- Trails behind a thrown two-wheeled robot, takes the drive reaction and carries a ballast block. A cord of up to 4 mm ties to it for lowering the 0.58 kg robot.
- Datum: hull axis at mid-length. y to the rear, z up, mm.
- Hull: 19.05 radius.
- Two metal sleeves, 5.9 across, at x ±8.8, pointing rearward and 8° down. They seat 18.8 from the axis; their 8.5 mm flanges bear at 22.4. A straight driver must reach their screws.
- Ballast: 58 g steel, y 124 to 157, z −4.3 to 11.1, up to 26.2 wide. Four 3 mm mould pins hold it from the sides at y 138 and 144, z 3.
- The floor is 55 below the axis with the hull 20° nose-up.
- Length limit: 178 behind the axis.
- Reaction: up to 0.7 N m. Hard landings from any side.
- 1,000 a year.

The tail must hold up the hull but give way when it lands sideways. I mould it in TPU of 60 Shore D, with an I-section blade: a 3 mm web and 2 mm flanges. At 50 mm from the axis it is about 13 times stiffer upright than sideways. There the full reaction bends it with about 0.47 N m, or 2 MPa.

The rear end swells into a faceted bulb moulded round the ballast, with a little over 1 mm of cover at its thinnest. The mould pins leave four 3 mm holes in its sides. The bulb's underside meets the floor at the given lean, and the tail ends 160 mm behind the axis.

At the front, a 27 mm wide saddle follows the hull. Its back stands 22.5 mm from the axis, so the sleeve flanges squeeze it by 0.1 mm and no more. The sleeve holes are 6 mm. The blade narrows quickly behind them to let the driver in.

The cord passes a 5 mm eye on top of the bulb.

CAD program (CadQuery, mm):

```python
"""Tail. Urethane, 60 Shore D, moulded over its weight."""

import math
import cadquery as cq

SHELL_OD = 38.1
SHELL_R = SHELL_OD / 2
SPOT_R = 18.8
TAIL_SCREW_X, TAIL_ANGLE = 8.8, 98  # the screws point a little down, so that a straight driver passes under the bulb
SADDLE_HALF = 13.5
SADDLE_Z = 11
SADDLE_BACK = 22.5
SLEEVE_HOLE = 6
BLADE_T, FLANGE_T = 3, 2
BLADE_ROWS = [(20.5, 8, -10.5, 7.5), (50, 3.6, -8, 8.5), (100, 2.6, -7, 8.8), (133, 2.6, -5.2, 10)]  # y, half width of the flanges, bottom, top
BULB_ROWS = [(111, 2, 3, 6, 0.8), (136, 12.5, -5.6, 12.4, 3), (149, 15, -4.4, 10, 3), (160, 13, 3, 6, 0.8)]  # y, half width, bottom, top, bevel
BULB_POCKET, BULB_POCKET_DEPTH = [(117, 4.5), (136, 7.4), (148, 5.2), (143, -0.2), (135, -0.6)], 0.7  # (y, z) corners
EYE_AT, EYE_R, EYE_D, EYE_T, EYE_FOOT = (150, 13.8), 5.6, 5, 4.5, 137
WEIGHT_ROWS = [(124, 5.4, -0.2, 8, 1.2), (136, 10.5, -4.3, 11.1, 2.2), (149, 13.1, -3.1, 8.7, 2.2), (157, 11.7, 2.3, 5.7, 0.8)]  # as the bulb's, under 1.3 of urethane
WEIGHT_AT, WEIGHT_PIN_D, WEIGHT_PIN_PITCH, WEIGHT_PIN_X = (141, 3), 3, 6, 8  # blind holes for the mould's pins, and their floors


def polar(r, degrees):
    return r * math.cos(math.radians(degrees)), r * math.sin(math.radians(degrees))


TAIL_OUT = (0, *polar(1, 90 - TAIL_ANGLE))  # from the axle along the tail's screws


def section(y, side):
    """Closed outline across the hull's Y, from the (x, z) corners of its right side."""
    corners = side + [(-x, z) for x, z in reversed(side[1:-1])]
    return cq.Wire.makePolygon([cq.Vector(x, y, z) for x, z in corners], close=True)


def faceted(rows, narrower=0):
    """A loft through bevelled sections, ridged above and below for draft."""
    sections = []
    for y, half, bottom, top, bevel in rows:
        half -= narrower
        side = [(0, bottom), (half - bevel, bottom + 0.3), (half, bottom + 1.4 * bevel), (half, top - 1.4 * bevel), (half - bevel, top - 0.3), (0, top)]
        sections.append(section(y, side))
    return cq.Workplane(obj=cq.Solid.makeLoft(sections, True))


def tail_body():
    """In the hull's frame: saddle, I-section blade, faceted bulb and tether eye, before the weight and the holes."""
    outside, floors = faceted(BULB_ROWS), faceted(BULB_ROWS, BULB_POCKET_DEPTH)

    sections = []
    for y, half, bottom, top in BLADE_ROWS:
        web, edge = BLADE_T / 2, 0.15  # the flanges thin toward their edges, for draft
        side = [(0, bottom), (half, bottom + edge), (half, bottom + FLANGE_T - edge), (web, bottom + FLANGE_T), (web, top - FLANGE_T), (half, top - FLANGE_T + edge), (half, top - edge), (0, top)]
        sections.append(section(y, side))
    blade = cq.Workplane(obj=cq.Solid.makeLoft(sections, True))

    pocket = cq.Sketch().polygon(BULB_POCKET + BULB_POCKET[:1]).vertices().fillet(0.6)
    pockets = cq.Workplane("YZ").placeSketch(pocket).extrude(20, both=True).cut(floors)

    saddle = (
        cq.Sketch()
        .push([(SADDLE_BACK - 5, 0)])
        .rect(10, 2 * SADDLE_Z)
        .reset()
        .vertices(">X")
        .fillet(0.7)
        .reset()
        .circle(SHELL_R, mode="s")
    )

    (y, z), foot = EYE_AT, BULB_ROWS[-1][3] - 1
    middle, rise = polar(EYE_R, 125 / 2), polar(EYE_R, 125)
    eye = (
        cq.Workplane("YZ")
        .moveTo(EYE_FOOT, foot)
        .lineTo(y + EYE_R, foot)
        .lineTo(y + EYE_R, z)
        .threePointArc((y + middle[0], z + middle[1]), (y + rise[0], z + rise[1]))
        .lineTo(EYE_FOOT, BULB_ROWS[1][3] - 0.7)
        .close()
        .moveTo(y, z)
        .circle(EYE_D / 2)
        .extrude(EYE_T / 2, both=True)
    )

    return (
        cq.Workplane(cq.Plane((0, 0, 0), TAIL_OUT, (1, 0, 0)))
        .placeSketch(saddle)
        .extrude(SADDLE_HALF, both=True)
        .union(blade)
        .union(outside)
        .cut(pockets)
        .union(eye)
    )


body, weight = tail_body(), faceted(WEIGHT_ROWS)
sleeve_holes = (
    cq.Workplane(cq.Plane((0, 0, 0), (1, 0, 0), TAIL_OUT))
    .workplane(offset=SPOT_R)
    .pushPoints([(-TAIL_SCREW_X, 0), (TAIL_SCREW_X, 0)])
    .circle(SLEEVE_HOLE / 2)
    .extrude(SADDLE_BACK - SPOT_R, both=True)
)

# the origin of the tail and of its weight
tail = body.cut(weight).cut(sleeve_holes).translate((0, -WEIGHT_AT[0], -WEIGHT_AT[1]))

for s in (-1, 1):  # left by the pins that hold the weight in the mould
    pins = (
        cq.Workplane("YZ", origin=(s * WEIGHT_PIN_X, 0, 0))
        .pushPoints([(-WEIGHT_PIN_PITCH / 2, 0), (WEIGHT_PIN_PITCH / 2, 0)])
        .circle(WEIGHT_PIN_D / 2)
        .extrude(s * 10)
    )
    tail = tail.cut(pins)

result = tail
```
